- Upper stop for the coil spring on a model buggy's shock absorber. Moving it sets the car's ground clearance.
- Datum: centre of the shock's upper eye, distances measured down the shock.
- Shock body: M20 x 1 thread, free from 15 to 34 mm.
- Spring: 23.2 mm outside, 20.4 mm inside, pushing up with at most 35 N. Its upper end must be settable anywhere from 21 to 32 mm.
- A flat plate stands beside the shock, 12.5 mm from its axis.
- Set by hand, without tools, and must then hold through hard vibration.
- Dust, mud, water.
- 12,000 a year, four in each car.

A threaded ring with a knurled rim meets the request, and a rubber ring inside it supplies the friction that holds the setting. No lock nut or clamp screw is needed.

The ring is 5 mm thick. On 19 mm of free thread that leaves 14 mm of adjustment, and the spring's end can sit from 20 to 34 mm. One turn moves it 1 mm.

In the middle of the bore is a groove 1.6 mm wide and 1.1 mm deep for a 20 x 1.3 mm O-ring, which is pressed 0.2 mm into the body's thread. The 1.7 mm of thread on each side is ample for 35 N.

Outside it is 24 mm: it covers the whole spring wire and clears the plate by 0.5 mm. It is turned from 6061 aluminium and anodised. The rim has 0.3 mm chamfers and a straight knurl, since a plain one would be too slippery to set by hand in mud. The O-ring presses on the thread with roughly 30 N, which at a friction of 0.5 and a radius of 10 mm takes 0.15 N m to turn, before any friction from the spring; a thumb and finger pinching a plain muddy rim with 30 N at a friction of 0.15 give only 2 x 0.15 x 30 N x 12 mm = 0.11 N m. The knurl's 75 grooves, about 1 mm apart, are cut 0.25 mm deep within the 24 mm, so that they run out in the chamfers and leave 0.65 mm of wall behind the O-ring. Their flanks stand at 45 degrees, where the same friction holds 1.35 times the force that presses on them. With only a fifth of the pinch on the flanks, the fingers give 2 x (0.8 x 0.15 + 0.2 x 1.35) x 30 N x 12 mm = 0.28 N m. Even then it is best turned with the car's weight off the spring.

CAD program (FreeCAD, mm):

```python
"""Preload nut. z = 0 is its lower face, which bears on the spring; z points up, towards the shock's upper eye."""

import FreeCAD as App
import Part
from FreeCAD import Vector

NUT_T = 5
NUT_GROOVE = (1.7, 3.3)
KNURL, KNURL_DEEP = 75, 0.25  # grooves round the rim; they run out in the chamfers

low, high = NUT_GROOVE
axis = Vector(0, 0, 1)

# one corner points inward and cuts a 90 degree groove
square = Part.makePolygon([
    Vector(12 - KNURL_DEEP, 0, 0),
    Vector(12, -KNURL_DEEP, 0),
    Vector(12 + KNURL_DEEP, 0, 0),
    Vector(12, KNURL_DEEP, 0),
    Vector(12 - KNURL_DEEP, 0, 0),
])
groove = Part.Face(square).extrude(Vector(0, 0, NUT_T))
knurl = [groove.rotated(Vector(0, 0, 0), axis, (i + 0.5) * 360 / KNURL) for i in range(KNURL)]

profile = [
    (10, 0), (11.7, 0), (12, 0.3), (12, NUT_T - 0.3), (11.7, NUT_T),
    (10, NUT_T), (10, high), (11.1, high), (11.1, low), (10, low),
]
outline = Part.makePolygon([Vector(r, 0, z) for r, z in profile + profile[:1]])
ring = Part.Face(outline).revolve(Vector(0, 0, 0), axis, 360)

result = ring.cut(knurl).removeSplitter()
Part.show(result)
```
